Design the stud that pushes one jaw plate of a brake caliper spreader. Datum: the seat for the plate's back, z = 0, plate side positive.

- Plate: hexagon hole 17.4 mm across flats, corner radii 2 mm, 1.5 mm deep, under a 25 mm recess. Its face is at z = 4. A DIN 471 17 x 1 circlip retains it.
- Ratchet hub: 10 mm of M16 x 2 right-hand thread. Its end face meets the stud at z = -3 when closed and is at -23 when open.
- Key: 8 mm hexagon with a 10 mm round foot, sliding inside the stud without turning. The foot's shoulder is at z = 1.9 when closed and must stop at -28.1, with up to 14 kN.
- Opposite nut's floor: z = -30.6 when closed.

Room round the seat is 38 mm across. Thrust is 8.5 kN on the axis, or 4 kN at 25 mm off it. Quantity: 20,000 a year, greased.

The key has to travel inside the thread, so the stud is a tube: a 10.2 mm bore for the foot, closing to a hexagon guide 8.15 mm across flats in the last 2.3 mm. The back of that guide is the stop. The end lies at z = -30.4, 0.2 mm short of the nut's floor, which leaves 7.4 mm of thread overlap when open.

Off-centre thrust governs. Under the flange the thread ends in a round relief, 13.4 mm across with a 1.5 mm radius. There 4 kN at 25 mm gives 100,000 / 157 + 4,000 / 59, about 705 MPa. C45 hardened to about 42 HRC yields near 1,200 MPa.

The flange is 32 x 3 mm, to back the plate outside its recess. A 17.2 mm hexagon keys the plate, and the grooved neck stops at z = 3.85, below the plate's face. I have it cold headed and thread rolled, then grooved, drilled and broached with both hexagons in line.

The model, in FreeCAD:

```python
"""Stud. Shoulder on z = 0, thread towards -z."""

import math

import FreeCAD as App
import Part
from FreeCAD import Vector

CLOSED = 40
CHAMFER = 0.3
PLATE_T = 4
EXTERNAL_CIRCLIP_GROOVE = 16.2  # groove diameter
FLANGE_D, FLANGE_T = 32, 3  # backs the plate outside its recess
HEX_FLATS, HEX_D, HEX_L = 17.2, 19.2, 1.55  # hexagon that keys the plate
NECK_D, GROOVE_D, GROOVE_W, GROOVE_LAND = 17, EXTERNAL_CIRCLIP_GROOVE, 1.1, 1.2
NECK_L = HEX_L + GROOVE_W + GROOVE_LAND
NUT_L = 18
NUT_DEPTH = 16.6
END_PLAY = 0.2  # from the nut's floor to the ends of hub and stud, when closed
SHOULDER = CLOSED - 2 * PLATE_T - FLANGE_T - NUT_L  # from the hub's far end to the seat of the nut
HUB_L = SHOULDER + NUT_DEPTH - END_PLAY  # 7.4 mm of the stud's thread stays in the hub when fully open
STUD_D = 16
STUD_L = HUB_L
STUD_RELIEF_D, STUD_RELIEF_R = 13.4, 1.5
STUD_BORE = 10.2  # for the key's foot
KEY_FLATS, KEY_PLAY = 8, 0.15  # hexagon
GUIDE_L = 2.3  # hexagon hole in the stud's end


def hexagon(flats, length, z=0):
    r = flats / 2 / math.cos(math.pi / 6)
    points = [Vector(r * math.cos(i * math.pi / 3), r * math.sin(i * math.pi / 3), z) for i in range(6)]
    return Part.Face(Part.makePolygon(points + points[:1])).extrude(Vector(0, 0, length))


def flange_and_neck():
    """The shoulder that pushes the plate is on z = 0."""
    flange = Part.makeCylinder(FLANGE_D / 2, FLANGE_T, Vector(0, 0, -FLANGE_T))
    groove = Part.makeCylinder(GROOVE_D / 2, HEX_L + GROOVE_W)
    neck = Part.makeCylinder(NECK_D / 2, GROOVE_LAND - CHAMFER, Vector(0, 0, HEX_L + GROOVE_W))
    tip = Part.makeCone(NECK_D / 2, NECK_D / 2 - CHAMFER, CHAMFER, Vector(0, 0, NECK_L - CHAMFER))
    key = hexagon(HEX_FLATS, HEX_L).common(Part.makeCylinder(HEX_D / 2, HEX_L))
    return flange.multiFuse([groove, neck, tip, key])


end = -FLANGE_T - STUD_L
relief = Part.makeTorus(
    STUD_RELIEF_D / 2 + STUD_RELIEF_R, STUD_RELIEF_R, Vector(0, 0, -FLANGE_T - STUD_RELIEF_R)
)
bore = Part.makeCylinder(STUD_BORE / 2, CLOSED, Vector(0, 0, end + GUIDE_L))
stud = (
    Part.makeCylinder(STUD_D / 2, STUD_L, Vector(0, 0, end))
    .cut(relief)
    .fuse(flange_and_neck())
    .cut(bore)
    .cut(hexagon(KEY_FLATS + KEY_PLAY, STUD_L, end))
    .removeSplitter()
)

result = stud
Part.show(result)
```
